The lid closes the top of an electrical cabinet and carries the cable entries. All sizes run from the body's rear left corner.

- The body is 2 mm sheet steel, 282 deep and 970 wide outside, open at the top. At its front, a flat lip 25 wide turns inward from each side wall, with its face at 282.
- The door shuts on a sponge strip 8 wide, which runs round the front 4 mm inside the outline. Along the top, the lid has to give this strip a flat seat level with the two lips.
- Eight clip-in glands need 25 mm holes, 135 from the rear and from 190 to 890 across, at a pitch of 100.
- Below the lid's front edge, 50 mm are free.
- Dusty hall; no load but cables and the door's pressure. Ten a year.

One sheet can close the top and seat the seal if its front edge is bent down. I use 2 mm DC01, like the body, so that the two weld evenly along their flush edges. A laser cuts the outline and the eight holes, and a press brake makes the single bend.

The bent lip is 25 mm deep, to match the lips at the sides. It is 919.6 long and drops between them with 0.2 mm at each end, so the strip meets an almost unbroken frame. The bend's outside radius is 4 mm; the flat begins exactly where the strip does.

At both ends of the bend a round relief of 1 mm radius keeps the sheet from tearing. Beyond them the lid stays flat and covers the tops of the side lips. Left open, though, each relief would be a hole of about 2 x 3 mm into the cabinet, outside the strip, and let in the hall's dust. So once the lid is welded to the body, I have both reliefs and the 0.2 mm gaps at the lip's ends filled with weld as well, and ground flush to keep the strip's seat level. Powder coating follows the welding.

CAD program (build123d, mm):

```python
"""Cabinet lid, drawn upside down: the origin is the middle of its top face, x runs to the front, y to the left and z down into the cabinet."""

from typing import NamedTuple
from build123d import *

UP = (Align.CENTER, Align.CENTER, Align.MIN)
DOWN = (Align.CENTER, Align.CENTER, Align.MAX)
PITCH = {3: 0.5, 4: 0.7, 5: 0.8, 6: 1, 8: 1.25, 10: 1.5, 12: 1.75, 16: 2, 22: 1.5}
CORE = {3: 2.5, 4: 3.3, 5: 4.2, 6: 5, 8: 6.8, 10: 8.5, 12: 10.2, 16: 14}
CLEAR = {3: 3.4, 4: 4.5, 5: 5.5, 6: 6.6, 8: 9, 10: 11, 12: 13.5}
GLAND_HOLE = 25
CAB_DEPTH = 306
CAB_WIDTH = 970
CAB_H = 601
SHEET_T, SHEET_R, CAB_LIP, DOOR_FLANGE = 2, 2, 25, 24
CORNER_GAP = 0.2


class Holes(NamedTuple):
    """Like holes. Each place lies in the mouth, its z pointing out of the piece."""
    places: list
    d: float
    depth: float
    thread: float = 0  # tapped length; d is then the thread's size
    sink: float = 0  # countersink, across
    seat: tuple = ()  # counterbore: across, deep
    reamed: bool = False
    through: bool = False
    fine: float = 0  # the pitch, if it isn't the coarse one

    pitch = property(lambda s: s.fine or PITCH[s.d])
    core = property(lambda s: s.d - s.fine if s.fine else CORE[s.d])


def bore(*patterns, lead=0.3):
    for h in patterns:
        with Locations(*(p * Pos(0, 0, lead) for p in h.places)):
            Cylinder((h.core if h.thread else h.d) / 2, h.depth + lead, align=DOWN, mode=Mode.SUBTRACT)
            if h.thread:
                Cylinder(h.d / 2, h.thread + lead, align=DOWN, mode=Mode.SUBTRACT)
            if h.sink:
                Cone(h.d / 4, h.sink / 2 + lead, h.sink / 2 + lead - h.d / 4, align=DOWN, mode=Mode.SUBTRACT)
            if h.seat:
                Cylinder(h.seat[0] / 2, h.seat[1] + lead, align=DOWN, mode=Mode.SUBTRACT)


FLIP = Rot(180, 0, 0)


def sunk(places, depth):
    return [p * Pos(0, 0, -depth) for p in places]


class Pan(NamedTuple):
    """A sheet about its middle, on z = 0, with flanges folded up at these turns from x."""
    size: tuple
    high: float
    turns: tuple
    short: tuple  # of the sheet's corners: where a bend ends, and where its flange does
    holes: list

    def flanges(self):
        """(its frame, at the start of the bend; half the bend's length; half its own)"""
        sides = [(turn, *self.size[::-1 if turn % 180 else 1]) for turn in self.turns]
        return [(Rot(0, 0, turn) * Pos(out / 2 - PAN_BEND, 0, 0), *(across / 2 - short for short in self.short)) for turn, out, across in sides]


PAN_BEND, RELIEF_R = SHEET_R + SHEET_T, SHEET_T / 2  # the reliefs are filled with weld once the lid is on the body


def pan_floor(p):
    """The face that stays flat, with a round relief at both ends of each bend."""
    with BuildSketch() as plan:
        Rectangle(*p.size)
        for frame, bend, _ in p.flanges():
            with Locations(frame):
                Rectangle(2 * PAN_BEND, 2 * bend + 4 * RELIEF_R, align=(Align.MIN, Align.CENTER), mode=Mode.SUBTRACT)
                with GridLocations(0, 2 * (bend + RELIEF_R), 1, 2):
                    Circle(RELIEF_R, mode=Mode.SUBTRACT)
    return plan.faces().sort_by(SortBy.AREA)[-1]


CAB_FRONT = CAB_DEPTH - DOOR_FLANGE  # the lips of body, lid and floor, on which the door shuts
LID_GLANDS = [Pos(135, y, SHEET_T) for y in (190, 290, 390, 490, 590, 690, 790, 890)]
CAB_FLOOR, CAB_LID = Pos(CAB_FRONT / 2, CAB_WIDTH / 2, -SHEET_T), Pos(CAB_FRONT / 2, CAB_WIDTH / 2, CAB_H + SHEET_T) * FLIP
FLOOR_SCREW_IN = 36
FLOOR_SCREWS = [(x, y) for x in (FLOOR_SCREW_IN, CAB_DEPTH - FLOOR_SCREW_IN) for y in (60, CAB_WIDTH - 60)]
CABINET_FLOOR, CABINET_LID = (Pan((CAB_FRONT, CAB_WIDTH), CAB_LIP, (0,), (CAB_LIP + CORNER_GAP,) * 2, [Holes([frame.inverse() * p for p in places], d, SHEET_T)])
                              for frame, places, d in ((CAB_FLOOR, [Pos(x, y, 0) for x, y in FLOOR_SCREWS], CLEAR[4]), (CAB_LID, sunk(LID_GLANDS, -CAB_H), GLAND_HOLE)))
p = CABINET_LID

floor = pan_floor(p)
with BuildPart() as pan:
    extrude(floor, SHEET_T, dir=(0, 0, 1))
    for frame, bend, flange in p.flanges():
        with BuildSketch(Plane(frame * Pos(0, 0, PAN_BEND) * Rot(90, 0, 0))):
            Circle(PAN_BEND)
            Circle(SHEET_R, mode=Mode.SUBTRACT)
            Rectangle(PAN_BEND, PAN_BEND, align=(Align.MIN, Align.MAX), mode=Mode.INTERSECT)
        extrude(amount=bend, both=True)
        with Locations(frame * Pos(SHEET_R + SHEET_T / 2, 0, PAN_BEND)):
            Box(SHEET_T, 2 * flange, p.high - PAN_BEND, align=UP)
    bore(*p.holes)

result = pan.part
```
